This upright holds a camera over a coating spindle and leads the camera's two cables, 5 and 4 mm thick, down through the base plate. Heights count from the plate's top. A clamping foot with a 30 mm bore grips it from 0 to 28 mm, a vacuum unit's clamp from 152 to 192 mm, and the camera's clamp from 335 to 367 mm; both clamps are bored for 30 mm too and slide on from above. Below the post the plate has a 16 mm hole. Camera and holder weigh 1 kg and hang up to 100 mm from the axis, and the picture should not shift by more than 0.1 mm when they are fitted. Ten are made a year.

Since cables must run inside and clamps grip outside, drawn aluminium tube gives both surfaces ready made. It is only faced and chamfered, if its outside measures no more than 30.00 mm. Drawn tube can be about 0.1 mm over size, and the clamps are bored only 0.04 mm over 30 mm, so a thicker tube is first turned down to between 29.95 and 30.00 mm.

The tube is 30 mm outside and 22 mm inside, which leaves ample room for two thin cables and their bends. Its second moment of area is π/64 × (30⁴ − 22⁴) = 28,300 mm⁴. The camera's moment of 1 N m over the 323 mm between foot and clamp centre moves the post by 1,000 × 323² / (2 × 69,000 × 28,300) = 0.03 mm. It also tilts the clamp by 1,000 × 323 / (69,000 × 28,300) = 0.00017 rad. The sleeve in view is 260 mm from the clamp's centre, so the post's bending shifts the picture by at most 0.03 + 0.00017 × 260 = 0.07 mm, within the 0.1 mm allowed. A solid bar would be 1.4 times as stiff but would leave the cables outside.

The length of 390 mm puts the top 23 mm above the camera's clamp, which leaves some height for setting. Both outer edges have a 0.5 mm chamfer so that the clamps slide on. The inner edge at the top is bevelled 2 mm, because the cables bend over it.

CAD program (build123d, mm):

```python
"""Tall post."""

from types import SimpleNamespace as Sizes
from build123d import *

LEAD_IN = 0.5
TALL_POST = Sizes(d=30, bore=22, l=390, short=372, mouth=2, camera=(388, 42), nozzle=(556, 86))
STANDING = (Align.CENTER, Align.CENTER, Align.MIN)
length = TALL_POST.l

with BuildPart() as part:
    Cylinder(TALL_POST.d / 2, length, align=STANDING)
    chamfer(part.edges().filter_by(GeomType.CIRCLE), LEAD_IN)
    Hole(TALL_POST.bore / 2)
    chamfer(part.edges().group_by(Axis.Z)[-1].sort_by(SortBy.RADIUS)[0], TALL_POST.mouth)

result = part.part
```
